- Carries the magnet ring of a frameless motor on the end of a ball screw, in an exoskeleton's joint drive.
- Datum: screw axis and the end face of the thrust bearing's inner ring, 13 mm outside.
- Screw journal: 8 mm, with a 2 x 2 x 12 mm key standing 0.8 mm proud, from 14 to 26 mm.
- Magnet ring: 26 mm bore, 24 mm long; it must lie from 11 to 35 mm to face the stator.
- A thin M8x1 nut tightens at 35 mm and clamps this part on the bearing ring.
- Fixed parts round it: a plate with a 17 mm bore up to 5 mm, with screw heads to 7.2 mm; stator bore 35 mm from 8 mm on.
- Loads: 2 N m motor peak; 3.6 kN of screw thrust passes from nut to bearing.
- About 2,000 rev/min, reversing.
- Yearly need: 240.

This hub is also a spacer in the thrust path, so its neck is sized first. It must pass the 17 mm plate and press only on the bearing's inner ring. At 12 mm outside and 8 mm inside it has about 61 mm² left beside the keyway, and 3.6 kN gives 59 MPa.

The neck is 8 mm long, which lifts the wider part clear of the screw heads. A 28 mm shoulder, 3 mm thick, then sets the magnets at exactly 11 mm. They are bonded on a 25.96 mm seat, whose chamfered end lets the ring slide on.

The key carries 2 / 0.004 = 500 N on 12 × 0.8 mm, or 52 MPa. 7075-T6 takes both loads easily, and keeps the reversing rotor lighter than steel would.

Every surface but one is round, so it is turned from bar. The keyway runs the full length, so it can be broached straight through.

The model, in FreeCAD:

```python
"""Ekso rotor hub. z is the screw's axis; the end face of the bearing's inner ring lies at z = 10."""

import FreeCAD as App
import Part
from FreeCAD import Vector

JOURNAL = 8
CAN_FLOOR = 10
STATOR_Z = 21
STACK = 24
ROTOR_BORE = 26


def spin(profile):
    """Revolves corners (radius, z) about z."""
    points = [Vector(radius, 0, z) for radius, z in profile]
    face = Part.Face(Part.makePolygon(points + points[:1]))
    return face.revolve(Vector(0, 0, 0), Vector(0, 0, 1), 360)


ROTOR_HUB_PROFILE = [(JOURNAL / 2, CAN_FLOOR), (6, CAN_FLOOR), (6, STATOR_Z - 3), (ROTOR_BORE / 2 + 1, STATOR_Z - 3), (ROTOR_BORE / 2 + 1, STATOR_Z),
                     (ROTOR_BORE / 2 - 0.02, STATOR_Z), (ROTOR_BORE / 2 - 0.02, STATOR_Z + STACK - 0.5), (ROTOR_BORE / 2 - 0.5, STATOR_Z + STACK),
                     (JOURNAL / 2, STATOR_Z + STACK)]

hub = spin(ROTOR_HUB_PROFILE)
keyway = Part.makeBox(JOURNAL / 2 + 1, 2, STATOR_Z + STACK - CAN_FLOOR, Vector(0, -1, CAN_FLOOR))  # keyway, DIN 6885
hub = hub.cut(keyway)

result = hub
Part.show(result)
```
